- Needed: 36,000 a year, twelve per motor.
- Insulates one coil side from the walls of a stator slot. Supply 162 V; each motor is tested at 1800 V.
- Slot, measured from the motor's axis: straight sides from radius 13.4 mm, 3.9 mm apart there and widening outward into a round bottom of 3.06 mm radius, centred at radius 18 mm. The two corners at radius 13.4 mm are rounded to 0.3 mm. The stack is 75 mm long.
- The end turns lie 3 mm or more beyond each end of the stack.
- A separate wedge closes the slot's mouth from inside and lies against this part.
- The whole is varnished. Winding up to 120 °C; a thermostat cuts off at 130 °C.

A strip folded into the slot insulates bottom and both sides in one piece, with no seam toward the iron. I die-cut it from PET film and bend it hot over a form of the slot's bottom, so that it keeps its shape while the coil is drawn in.

Film of 0.25 mm sees 1800 / 0.25 = 7.2 kV/mm in the test, well within PET's strength, and is stiff enough not to crumple. It costs little of the slot's width. With 0.02 mm of play it follows the slot's walls and runs inward to radius 13.7 mm, beside the wedge.

The length is 78 mm, so 1.5 mm stands out at each end. That keeps the wires off the stack's sharp edges and stops short of the end turns. PET is near its limit at 130 °C, so it depends on the thermostat.

CAD program (CadQuery, mm):

```python
"""Slot liner."""

from math import cos, radians, sin, tan
import cadquery as cq

LAMINATIONS = 150
LAMINATION_T = 0.5
SLOTS = 12
TOOTH_W = 3.2
TOOTH_R = 0.3
SLOT_TOP = 13.4
SLOT_CENTRE = 18
LINER_T, LINER_CUFF, SLOT_PLAY = 0.25, 1.5, 0.02
STACK_L = LAMINATIONS * LAMINATION_T
LINER_L = STACK_L + 2 * LINER_CUFF
SLOT_PITCH = 360 / SLOTS
SLOT_R = SLOT_CENTRE * sin(radians(SLOT_PITCH / 2)) - TOOTH_W / 2
LINER_EDGE = SLOT_TOP + TOOTH_R  # the liner runs down beside the wedge


def polar(r, angle):
    return r * cos(radians(angle)), r * sin(radians(angle))


def slope(angle):
    return tan(radians(angle))


def slot_half_width(r, inset=0):
    """Between parallel-sided teeth."""
    return r * slope(SLOT_PITCH / 2) - (TOOTH_W / 2 + inset) / cos(radians(SLOT_PITCH / 2))


def slot_section(top, inset=0):
    """A round-bottomed slot along +x from the radius top outward, or what lies so far inside its walls."""
    width = slot_half_width(top, inset)
    x, y = polar(SLOT_R - inset, 90 + SLOT_PITCH / 2)
    return (
        cq.Workplane("XY")
        .moveTo(SLOT_CENTRE + x, y)
        .lineTo(top, width)
        .lineTo(top, -width)
        .lineTo(SLOT_CENTRE + x, -y)
        .threePointArc((SLOT_CENTRE + SLOT_R - inset, 0), (SLOT_CENTRE + x, y))
        .close()
    )


liner = (
    slot_section(LINER_EDGE, SLOT_PLAY)
    .extrude(LINER_L)
    .cut(slot_section(SLOT_TOP, SLOT_PLAY + LINER_T).extrude(LINER_L))
)

result = liner
```
